This piece joins a hollow upright to the plate it stands on, inside a machine that shakes bottles.

Datum: centre of the upright, on the plate's top face; x across, y fore and aft.

- Upright: bore 74 × 39 mm; 6.6 mm holes through its 3 mm front and rear walls at x ±19, 13 mm up, for M6 × 14 screws.
- Plate, 8 mm: 6.6 mm holes at x ±27, y ±11 for M6 × 20 screws from below. Two 5 mm dowels at x ±30, y 0 stand 8 mm proud, and their spacing may vary slightly.
- A grommet in the plate, 26 mm across its lip and 1 mm high, passes the cables at the centre.
- Load: 7 N m sideways rocking, reversing at up to 8.3 Hz, without working loose.
- The upright must return to the same place after service.
- 40 a year.

Eight screws and two dowels meet in one small block, so I mill it from solid 6061. It is 73.5 × 38.7 mm, a slide fit in the upright, with a 1 mm chamfer on top to lead it in. At 25 mm high it takes the side threads at 13 mm and the 18 mm deep drillings from below.

Over the 54 mm screw spacing, 7 N m is only 130 N per pair, so the joint stays closed under normal tightening.

Two round dowel holes would jam if the spacing varied. One is a 5.02 mm hole; the other is a slot 5.02 mm wide and 7 mm long that points at the first, so it only stops rotation. Both are cut in one set-up.

The 27 mm cable way clears the grommet's lip by 0.5 mm all round, and its upper edge is chamfered for the cables. It still leaves 3.3 mm at the nearest point, the inner ends of the side threads' drillings.

CAD program (build123d, mm):

```python
"""Column foot."""

from build123d import *

COLUMN_W, COLUMN_DEEP, COLUMN_WALL = 80, 45, 3
SOCKET_W, SOCKET_DEEP = COLUMN_W - 2 * COLUMN_WALL, COLUMN_DEEP - 2 * COLUMN_WALL
STUB_H, STUB_BOLT_PITCH, STUB_DOWEL_PITCH, STUB_SIDE_PITCH = 25, (54, 22), 60, 38
STUB_SIDE_Z, STUB_THREAD, STUB_SIDE_THREAD = 13, 15, 13
STUB_SIZE, STUB_CORNER, STUB_LEAD = (SOCKET_W - 0.5, SOCKET_DEEP - 0.3), 3, 1
DOWEL_D = 5
STUB_WAY_D = 27
DOWEL_FIT, DOWEL_SLOT_L, DOWEL_SLOT_DEEP = DOWEL_D + 0.02, 7, 9  # one dowel places the foot; the other only clocks it, in a slot
PITCH = {2.5: 0.45, 3: 0.5, 4: 0.7, 5: 0.8, 6: 1.0, 8: 1.25, 10: 1.5, 12: 1.75}
DOWN = (Align.CENTER, Align.CENTER, Align.MAX)
CUT = Mode.SUBTRACT


def grid(width, depth, x=0, y=0):
    return [(x + i * width / 2, y + j * depth / 2) for i in (-1, 1) for j in (-1, 1)]


def facing(x, y, z, turn=0):
    """A frame whose z points to the front, turned anticlockwise as seen from there."""
    return Pos(x, y, z) * Rot(90, 0, 0) * Rot(0, 0, turn)


FLIP = Rot(180, 0, 0)
STUB_BOLTS = grid(*STUB_BOLT_PITCH)
STUB_DOWELS = [(k * STUB_DOWEL_PITCH / 2, 0) for k in (-1, 1)]
STUB_SIDES = (-STUB_SIDE_PITCH / 2, STUB_SIDE_PITCH / 2)
STUB_SIDE_SEATS = [Rot(0, 0, a) * facing(x, -STUB_SIZE[1] / 2, STUB_SIDE_Z) for a in (0, 180) for x in STUB_SIDES]


def hole(d, depth):
    Cylinder(d / 2, depth, align=DOWN, mode=CUT)


def blind_thread(d, depth):
    """A blind thread, drilled three pitches deeper."""
    hole(d, depth)
    hole(d - PITCH[d], depth + 3 * PITCH[d])


def rims(part, radius):
    return part.edges().filter_by(GeomType.CIRCLE).filter_by(lambda e: abs(e.radius - radius) < 1e-3)


with BuildPart() as foot:
    with BuildSketch():
        RectangleRounded(*STUB_SIZE, STUB_CORNER)
    extrude(amount=STUB_H)
    chamfer(foot.edges().group_by(Axis.Z)[-1], STUB_LEAD)
    with Locations((0, 0, STUB_H)):
        hole(STUB_WAY_D, STUB_H)
    chamfer(rims(foot, STUB_WAY_D / 2).sort_by(Axis.Z)[-1], STUB_LEAD)
    with Locations(FLIP):
        with Locations(*STUB_BOLTS):
            blind_thread(6, STUB_THREAD)
        with Locations(STUB_DOWELS[0]):
            hole(DOWEL_FIT, STUB_H)
    with BuildSketch():
        with Locations(STUB_DOWELS[1]):
            SlotOverall(DOWEL_SLOT_L, DOWEL_FIT)
    extrude(amount=DOWEL_SLOT_DEEP, mode=CUT)
    with Locations(*STUB_SIDE_SEATS):
        blind_thread(6, STUB_SIDE_THREAD)

result = foot.part
```
